- The rear hinge arm of a plough's outer ski. The ski swings up 35 degrees about it, and a crane lifts the ski by it.
- Datum: hinge axis.
- Hinge pin: 69 diameter, held in two fixed lugs whose facing sides are 46 apart.
- Ski deck: flat, 90 below the axis, from 50 inboard to 710 outboard.
- The neighbouring ski's deck is also 90 below, inboard of that.
- Crane shackle: pin up to 42, attached well outboard. The ski weighs about 0.8 t.
- Load: the whole nose may stand on one ski, 172 kN, half of it at this hinge: 86 kN.
- Painted, in sea water with sand.
- Four per year.

One plate can be both hinge and lifting eye, so the arm runs along the deck with an eye at each end. It is 40 mm S355, cut from plate and welded to the deck. That leaves 3 mm a side between the painted lugs.

The hinge eye has a radius of 85 mm. With the deck 90 mm below the axis, it turns with 5 mm to spare. Bearing is 86 kN / (70 × 40 mm) = 31 MPa. The section beside the hole carries 86 kN / (100 × 40 mm) = 22 MPa. The 70 mm hole is bored in line with the front arm's after welding.

The lifting eye is 630 mm outboard, near the ski's far edge, where the crane needs least pull to cant it. Its 50 mm hole passes the shackle's pin. Between the eyes the top edge dips, as the weld to the deck carries the load there.

CAD program (OpenSCAD, mm):

```openscad
/* Rear ski arm. x runs outboard from the plough's middle and y up from the ground under the ski; the hinge axis is at HINGE_AT. */

$fn = 192;

SLAB = 40;
SKI_X = 380;
DECK_Z = 400;
SKI_PITCH = 2 * SKI_X;
HINGE_AT = [430, 490];
HINGE_PIN = 70;
HINGE_R = 85;
ARM_WAIST = [820, 585];
ARM_HOLE = [900, 480];
REAR_EYE = [1060, 490];
EYE_HOLE = 50;

function tangent(centre, r, foot, way) =
    let (
        d = foot - centre,
        angle = atan2(d[1], d[0]) + way * acos(r / norm(d))
    )
    centre + r * [cos(angle), sin(angle)];

module disc(d, point = [0, 0]) {
    translate(point) circle(d = d);
}

// A round end whose flanks run tangent to the first and the last of its feet.
module lug(centre, r, feet) {
    hull() {
        disc(2 * r, centre);
        polygon(concat(feet, [
            tangent(centre, r, feet[len(feet) - 1], 1),
            tangent(centre, r, feet[0], -1)
        ]));
    }
}

linear_extrude(height = SLAB, center = true)
    difference() {
        union() {
            lug(HINGE_AT, HINGE_R, [
                [HINGE_AT[0] + 30, DECK_Z],
                [ARM_HOLE[0], DECK_Z],
                [ARM_HOLE[0], DECK_Z + 60]
            ]);
            lug(REAR_EYE, HINGE_R - 10, [
                [ARM_WAIST[0], DECK_Z],
                [SKI_PITCH + SKI_X - 10, DECK_Z]
            ]);
        }
        disc(HINGE_PIN, HINGE_AT);
        disc(EYE_HOLE, REAR_EYE);
    }
```
